- Lies between a drone's top plate and its battery, a pack of soft pouch cells 138 mm long and 46 mm wide.
- Four screw heads under the pack, 4.7 mm across and 1.4 mm high, must never press on the cells. From the plate's centre they stand at 30 mm fore and aft, 18.7 mm to either side.
- The strap runs down both sides of the pack, 23 mm from the centre line, and presses it down with up to 100 N.
- The pack must not creep in flight, but can be shifted for balance once the strap is loose.
- On the centre line the plate reaches 45.5 mm fore and aft. Openings take up almost half of its face under the pack.
- Outdoor use, 10,000 a year.

Foam would flatten under the strap and let the screw heads reach the cells, so the pad is solid EPDM. At 100 N over the 1,800 mm² or so that rest on the plate the pressure is about 0.06 MPa, and 4 mm of rubber gives by less than a tenth of a millimetre. The pack stays 2.6 mm above the heads. Rubber also grips the pack and stands weather.

The pad is 80 x 45 mm. That fits on the plate, supports nearly the pack's full width and leaves the strap 0.5 mm on each side.

Four notches, 6.5 mm wide, run in from the long edges and end in a half circle round each head, 0.9 mm clear. The screws can be undone with the pad in place.

Everything is a flat outline, so a steel-rule die cuts it from self-adhesive sheet. The adhesive side goes on the plate, and the pack can slide on the other.

The model, in OpenSCAD:

```openscad
// Battery pad.

$fn = 96;

NOSE = 225;  // heading in the product's frame
ARM_HEADINGS = [180, 270, 0, 90];  // front right, front left, rear left, rear right
UPPER_HOLES = [for (p = [[34.5, 8], [53.5, 11.5]], side = [1, -1]) [p[0], side * p[1]]];
BATTERY_W = 45.4;
// solid rubber as wide as the pack; it keeps the cells 2.6 above the screws' heads
BATTERY_PAD = [80, 45];
BATTERY_PAD_T = 4;
SCREW_NOTCH = 6.5;
eps = 0.01;

function turned(point, angle) = [
    point[0] * cos(angle) - point[1] * sin(angle),
    point[0] * sin(angle) + point[1] * cos(angle)
];

CORNERS = [for (heading = ARM_HEADINGS) heading - NOSE];  // the arms' headings on the airframe

function at_corners(places) = [for (corner = CORNERS, place = places) turned(place, corner)];

UPPER_PLATE_HOLES = at_corners(UPPER_HOLES);

module oblong(size, angle = 0) {
    rotate(angle)
        hull()
            for (side = [-1, 1])
                translate([side * (size[0] - size[1]) / 2, 0])
                    circle(d = size[1]);
}

module rounded_rectangle(size, r) {
    offset(r = r)
        square([size[0] - 2 * r, size[1] - 2 * r], center = true);
}

// Notched round the four screws that lie under the pack.
module battery_pad_outline() {
    difference() {
        rounded_rectangle(BATTERY_PAD, 2);
        for (p = UPPER_PLATE_HOLES)
            if (abs(p[1]) < BATTERY_W / 2)
                translate([p[0], p[1] + sign(p[1]) * SCREW_NOTCH])
                    oblong([3 * SCREW_NOTCH, SCREW_NOTCH], 90);
    }
}

linear_extrude(height = BATTERY_PAD_T)
    battery_pad_outline();
```
